A robot tips parcels off a tray, and this part joins the tray to its hinge and lifting link. Datum: the hinge axis at mid-length; x rearward, u from the hinge toward the tray, h up, in mm.

- Hinge: 8 pin between fixed ears 106 apart; plain flanged bushes, 10 outside, flange 1 thick; a spacer 10 long between each bush and its ear.
- Link: ball eye 9 wide, M6 bolt, centred at x -31.6, u 70, h 4; a washer 1.6 thick on its front side.
- Tray: rests at h 18, with M5 screws at x -120 and 0, u 81 and 175.
- Cover opening to rise through: x -135 to 53, u 39 to 205; then a neck, x ±44.5, to u 16; then only two slots 9 wide at its edges.
- A fixed plate lies beneath at h -3.7, x -63 to -11, u 60 to 162.
- Load: 5 kg parcel at u 165, up to 80 off centre, and 1.6 kg of tray; 60° swing, 1.5 million times.
- 2,500 a year.

All the lifting force enters at one side, through the link, so that side gets the strongest path. The carrier is a channel of 4 mm S355, laser cut and bent. Its front flange is 20.5 mm deep and runs unbroken from u 151, past the link's bolt, to the hinge. The rear flange only has to reach the hinge and starts at u 61.

The flanges stand at x ±37.7 to ±41.7, inside the cover's slots, and their lower edge clears the fixed plate by 1.2 mm. At its far end the plate runs forward to x -131, and from there a wing, 26 mm wide, turns back toward the hinge under the two tray screws at x -120.

Millions of swings make fatigue the limit. The bends end in reliefs of 7 mm radius, not sharp notches. Stress with the parcel 80 mm off centre is estimated at 110 MPa, against about 140 MPa for a cut edge, and remains to be tested. Bush seats and link hole are reamed after bending, so that they line up.

CAD program (build123d, mm):

```python
"""Carrier. A channel with a wing under the front screws. Its front flange is one unbroken lever from the link to the hinge.
Drawn from the robot's centre at floor level, with y toward the hinge: u = 165 - y, h = z - 113, and x is the brief's."""

import math
from build123d import *

TRAY_PITCH, TRAY_SCREW_Y = 120, (-10, 84)
CLINCH = {3: (4.2, 6.3, 1.5), 4: (5.4, 7.9, 2), 5: (6.4, 8.7, 2)}  # hole, body, height
HINGE = (165, 113)
LIFT_PIN = (95, 117)
EAR_R = 8
CARRIER_T, CARRIER_TOP, CARRIER_X, CARRIER_ROUND = 4, 131, 37.7, 8
CARRIER_PLATE, WING_END, WING_X = ((-131, 50), (-36, 146)), 96, -105
FLANGE_START, BEND_RELIEF = (14, 104), 7  # where the carrier's front and rear flange start, and the radius there
FLANGE_Z, FLANGE_RAMP = 110.5, (110, 126)  # their lower edge clears the fixed plate, then drops to the hinge
Z = Vector(0, 0, 1)
SIDES = (-1, 1)
TRAY_SCREWS = [(x, y) for x in (-TRAY_PITCH, 0) for y in TRAY_SCREW_Y]


def bent(points, t, along, span):
    """A strip bent at a radius of one thickness. Its middle line is (x, z) if it runs along "y", and (y, z) along "x"."""
    plane, amount = (Plane.XZ.offset(-span[0]), span[0] - span[1]) if along == "y" else (Plane.YZ.offset(span[0]), span[1] - span[0])
    points = [Vector(p) for p in points]
    normals = [Z.cross(b - a).normalized() * t / 2 for a, b in zip(points, points[1:])]
    mitres = [normals[0], *(a + b for a, b in zip(normals, normals[1:])), normals[-1]]
    turns = [math.copysign(t / 2, a.cross(b).Z) for a, b in zip(normals, normals[1:])]
    with BuildPart() as strip:
        with BuildSketch(plane):
            with BuildLine():
                for s in SIDES:
                    FilletPolyline(*[p + m * s for p, m in zip(points, mitres)], radius=[1.5 * t - s * turn for turn in turns])
                for end in (0, -1):
                    Line(points[end] - mitres[end], points[end] + mitres[end])
            make_face()
        extrude(amount=amount)
    return strip.part


t, r, (xs, (near, far)), (y, z) = CARRIER_T, CARRIER_ROUND, CARRIER_PLATE, HINGE
web, high, half = CARRIER_TOP - t / 2, CARRIER_TOP - 2 * t, CARRIER_X - t
front, rear = (start - 2 * BEND_RELIEF for start in FLANGE_START)
with BuildPart() as carrier:
    with BuildSketch(Plane.XY.offset(web)):
        Polygon((xs[0], near), (xs[1], near), (xs[1], rear), (half, rear), (half, far), (-half, far), (-half, front), (WING_X, front), (WING_X, WING_END), (xs[0], WING_END), align=None)
        fillet(vertices().filter_by(lambda v: abs(v.X) > CARRIER_X), r)
        with Locations(*[(s * (half - t / 2 + r), start - BEND_RELIEF) for s, start in zip(SIDES, FLANGE_START)]):
            SlotCenterToCenter(2 * r, 2 * BEND_RELIEF, mode=Mode.SUBTRACT)
        with Locations(*TRAY_SCREWS):
            Circle(CLINCH[5][0] / 2, mode=Mode.SUBTRACT)
    extrude(amount=t / 2, both=True)
    for s, start in zip(SIDES, FLANGE_START):
        x = s * (CARRIER_X + t / 2)
        add(bent([(s * (half - 1), web), (x, web), (x, high - 1)], t, "y", (start, far)))
        with BuildSketch(Plane.YZ.offset(x)):
            Polygon((start, FLANGE_Z), (FLANGE_RAMP[0], FLANGE_Z), (FLANGE_RAMP[1], z - EAR_R), (y, z - EAR_R), (y, z + EAR_R), (far, high), (start, high), align=None)
            fillet(vertices().filter_by_position(Axis.X, start + 1, far - 1), r)
            with Locations(HINGE):
                Circle(EAR_R)
                Circle(5, mode=Mode.SUBTRACT)
            if s < 0:
                with Locations(LIFT_PIN):
                    Circle(3.05, mode=Mode.SUBTRACT)
        extrude(amount=t / 2, both=True)

result = carrier.part
```
